- The leading end of a tool that fluid pushes through a 387 mm pipe at up to 2 m/s. It meets weld beads, valve seats and the trap first, and must not scar them.
- Mounts on a flat steel plate, 264 mm across and 15 mm thick, with eight M8 threads at 112 mm radius, the first at −5 degrees.
- The cage behind the plate is 280 mm across; the nose should cover the plate's edge and meet it.
- Datum: the cage's front face. In the tightest bend the tool's axis swings toward the outer wall. The radius left is 166 mm at the datum, 147 mm at 90 mm ahead and 123 mm at 180 mm.
- The screws must come out from the front, since filling points lie under the plate.
- Seawater and hydrocarbons; six a year.

Hard cast polyurethane takes knocks without marking a valve seat. At six a year I turn the nose from a cast tube and mill the rest.

The bend sets the cone. A straight 280 mm nose has a radius of 140 mm, and 180 mm ahead only 123 mm is left, so it would strike the outer wall. I keep 280 mm for the first 20 mm, then taper to 192 mm at the tip, 183 mm out. That leaves about 27 mm there.

A recess 15 mm deep and 264.4 mm wide swallows the plate and centres the nose on it. A 150 mm bore through the rest saves material.

Eight flutes run back from 162 mm to 67 mm above the datum, with floors at 101 mm radius; ahead of them the cone is slimmer than that. Each ends in front of a screw, so a straight key reaches it. The heads sit in counterbores 26 mm deep, out of harm, and clamp 26 mm of polyurethane to the plate.

The part in build123d (millimetres):

```python
"""Nose."""

from collections import namedtuple
from math import cos, radians, sin
from build123d import *

UP, DOWN = (0, 0, 1), (0, 0, -1)
STANDING = (Align.CENTER, Align.CENTER, Align.MIN)
Holes = namedtuple("Holes", "what points ways d depth pitch seat through")


def polar(r, angle, z=0):
    return r * cos(radians(angle)), r * sin(radians(angle)), z


def around(count, first=0):
    return [first + 360 * k / count for k in range(count)]


def ring_of(count, r, z=0, first=0):
    return [polar(r, a, z) for a in around(count, first)]


def carried(place, plane):
    return Plane(place * plane.location)


def level(spots, z):
    return [(p[0], p[1], z) for p in spots]


def drilled(what, points, way, d, depth, seat=None, through=False, pitch=0):
    """Holes that enter at points. way: one direction, or one for each; seat: a counterbore's (d, depth)."""
    return Holes(what, points, way if isinstance(way, list) else [way] * len(points), d, depth, pitch, seat, through)


def core_d(h):
    return round(h.d - h.pitch + 0.001, 1) if h.d != 12 else 10.2


def core_depth(h):
    return h.depth + 3 * h.pitch


def cut_holes(*patterns):
    for h in patterns:
        steps = [(h.d, h.depth)]
        if h.seat:
            steps.append(h.seat)
        if h.pitch and not h.through:
            steps.append((core_d(h), core_depth(h)))
        with Locations(*[Plane(p, z_dir=w).location for p, w in zip(h.points, h.ways)]):
            for d, depth in steps:
                Cylinder(d / 2, depth, align=STANDING, mode=Mode.SUBTRACT)


def chamfered(profile):
    points = []
    for k, (r, z, *size) in enumerate(profile):
        if not size:
            points.append((r, z))
            continue
        for other in profile[k - 1], profile[k + 1]:
            p = Vector(r, z) + (Vector(*other[:2]) - Vector(r, z)).normalized() * size[0]
            points.append((round(p.X, 3), round(p.Y, 3)))
    return points


def sides(*profile):
    """A profile whose first and last points only give the direction of the end faces."""
    return chamfered(profile)[1:-1]


def half_section(outside, inside=None, grooves=()):
    inside = inside or [(0, outside[0][1]), (0, outside[-1][1])]
    with BuildSketch(Plane.XZ) as section:
        Polygon(*outside, *inside[::-1], align=None)
        for z, width, root, mouth in grooves:
            Polygon(*sorted([(root, z), (mouth, z)]), *sorted([(root, z + width), (mouth, z + width)])[::-1], align=None, mode=Mode.SUBTRACT)
    return section.sketch


CAGE_D = 280
PLATE_D = 264
PLATE_T = 15
NOSE_L, NOSE_SKIRT, NOSE_TIP_D, NOSE_BORE = 183, 20, 192, 150
FLUTES, FLUTE_FIRST, FLUTE_Z, FLUTE_FLOOR, FLUTE_W, FLUTE_TIP_W, FLUTE_CORNER = 8, -5, 67, 101, 42, 28, 4
FLUTE_OUTLINE = [(FLUTE_Z, -FLUTE_W / 2), (NOSE_L, -FLUTE_TIP_W / 2), (NOSE_L, FLUTE_TIP_W / 2), (FLUTE_Z, FLUTE_W / 2)]
FLUTE_PLANE = Plane((FLUTE_FLOOR, 0, 0), x_dir=UP, z_dir=(1, 0, 0))
NOSE_SPOTS = ring_of(FLUTES, 112, 0, FLUTE_FIRST)
NOSE_OUT = [(CAGE_D / 2 - 1, 0), (CAGE_D / 2, 1), (CAGE_D / 2, NOSE_SKIRT), (NOSE_TIP_D / 2, NOSE_L - 3), (NOSE_TIP_D / 2 - 3, NOSE_L)]
NOSE_IN = sides((150, 0), (PLATE_D / 2 + 0.2, 0, 1), (PLATE_D / 2 + 0.2, PLATE_T), (NOSE_BORE / 2, PLATE_T), (NOSE_BORE / 2, NOSE_L, 3), (150, NOSE_L))
NOSE_SCREWS = drilled("nose screws", level(NOSE_SPOTS, FLUTE_Z), DOWN, 9, FLUTE_Z - PLATE_T, (17, 26), True)

with BuildPart() as nose:
    revolve(half_section(NOSE_OUT, NOSE_IN), Axis.Z)
    with BuildSketch(*[carried(Rot(0, 0, angle), FLUTE_PLANE) for angle in around(FLUTES, FLUTE_FIRST)]) as flute:
        Polygon(*FLUTE_OUTLINE, align=None)
        fillet(flute.vertices().group_by(Axis.X)[0], FLUTE_CORNER)
    extrude(amount=CAGE_D / 2 - FLUTE_FLOOR, mode=Mode.SUBTRACT)
    cut_holes(NOSE_SCREWS)

result = nose.part
```
